Seal for the end of an aluminium beam that doubles as an air manifold. Three passages open in the flat end: a 24 mm cavity at the centre, which is the datum, and an M10 threaded bore 20 mm to each side of it. One threaded bore holds air at 0.6 MPa, rated 1.0, and the other a separate supply, so nothing may leak outward or across.

The cap over it has a recess 1.6 mm deep: a 30 mm disc joined to a round-ended bar, 16.5 wide, with its end centres on the M10 bores. The cap closes metal to metal. A 23 mm boss on the cap passes into the cavity, and M10 screws pass into the bores. The air may carry oil. Needed: 1,000 a year.

Because the cap closes on metal, thickness alone sets the squeeze. Nitrile sheet of 2 mm in a 1.6 mm recess is pressed by 20%, and it stands up to oily air.

Squeezed rubber has to go somewhere. I make the outline 0.5 mm smaller than the recess all round, so the gasket drops in easily, and the recess wall then backs it against the air. The holes are larger than the passages: 25 mm over the cavity and 11 mm over each M10 bore. The rubber can bulge inward there without closing anything, and boss and screws pass freely.

What remains is 2 mm of rubber round the cavity, 2.25 mm round the screws and 2 mm between neighbouring holes. That last web keeps the two supplies apart.

It is one flat shape of one thickness, so a steel-rule die cuts it.

The model, in FreeCAD:

```python
"""Cap gasket."""

import FreeCAD as App
import Part
from FreeCAD import Vector

SLOT_PITCH = 40
CAVITY_D = 24
CAP_HOLE = 10.5
GASKET_T = 2
GASKET_LAND = 2.5
GASKET_BORE, GASKET_HOLE = 25, 11  # the squeezed rubber has room to bulge inward, and the seat's wall backs it against the air

r = CAP_HOLE / 2 + GASKET_LAND
y = SLOT_PITCH / 2
outline = Part.Wire([
    Part.LineSegment(Vector(r, -y, 0), Vector(r, y, 0)).toShape(),
    Part.Arc(Vector(r, y, 0), Vector(0, y + r, 0), Vector(-r, y, 0)).toShape(),
    Part.LineSegment(Vector(-r, y, 0), Vector(-r, -y, 0)).toShape(),
    Part.Arc(Vector(-r, -y, 0), Vector(0, -y - r, 0), Vector(r, -y, 0)).toShape(),
])
lobes = Part.Face(outline).extrude(Vector(0, 0, GASKET_T))

# the quarter turn puts the cylinder's seam inside a lobe
disc = Part.makeCylinder(CAVITY_D / 2 + GASKET_LAND, GASKET_T)
disc.rotate(Vector(0, 0, 0), Vector(0, 0, 1), 90)

gasket = disc.fuse(lobes).removeSplitter()
gasket = gasket.cut(Part.makeCylinder(GASKET_BORE / 2, GASKET_T))
for hole_y in (-SLOT_PITCH / 2, SLOT_PITCH / 2):
    gasket = gasket.cut(Part.makeCylinder(GASKET_HOLE / 2, GASKET_T, Vector(0, hole_y, 0)))

result = gasket
Part.show(result)
```
